An operator's pendant is parked on the flat outer face of a rail cart's girder, and this part holds it there with its spare lead, open at the top so that it can be lifted out with one hand. The pendant is 80 mm wide, 50 mm deep and 220 mm high and stands on a separate floor plate, 3 mm above the holder's lower edge; measured from its foot, its 26 mm keys reach up to 153 mm and stand 5 mm proud, and its 32 mm stop button is centred at 198 mm and must stay within reach while parked. The lead lies beside it as a coil 111 mm wide, 128 mm high and 53 mm deep, nothing may stand out more than 127 mm from the girder, and the yearly need is 20.

Parked, the keys should be shielded and the stop button free. The height settles both: at 180 mm the front wall covers the keys, which end 156 mm above the lower edge, and stops 5 mm below the stop button. The top 43 mm of the pendant stands clear to be gripped.

The girder's face can serve as the back, so the part is a plain U of 3 mm S235, laser-cut and folded twice, with its two edges welded to the girder. A closed box would add a wall that does nothing.

Inside it is 67 mm deep, enough for the 53 mm coil and for the pendant with its keys. It is 314 mm wide inside. With the pendant in the middle, 117 mm remains on each side, so the 111 mm coil fits on either. The holder stands out 70 mm, well inside the limit.

The model, in CadQuery:

```python
"""Pocket."""

import cadquery as cq

POCKET_L = 320
POCKET_H = 180
POCKET_D = 70
POCKET_T = 3

inside = (
    cq.Workplane("XY")
    .box(POCKET_L - 2 * POCKET_T, POCKET_D - POCKET_T, POCKET_H, centered=(True, False, False))
    .faces(">Y")
    .edges("|Z")
    .fillet(POCKET_T)
)

pocket = (
    cq.Workplane("XY")
    .box(POCKET_L, POCKET_D, POCKET_H, centered=(True, False, False))
    .faces(">Y")
    .edges("|Z")
    .fillet(2 * POCKET_T)
    .cut(inside)
)

result = pocket
```
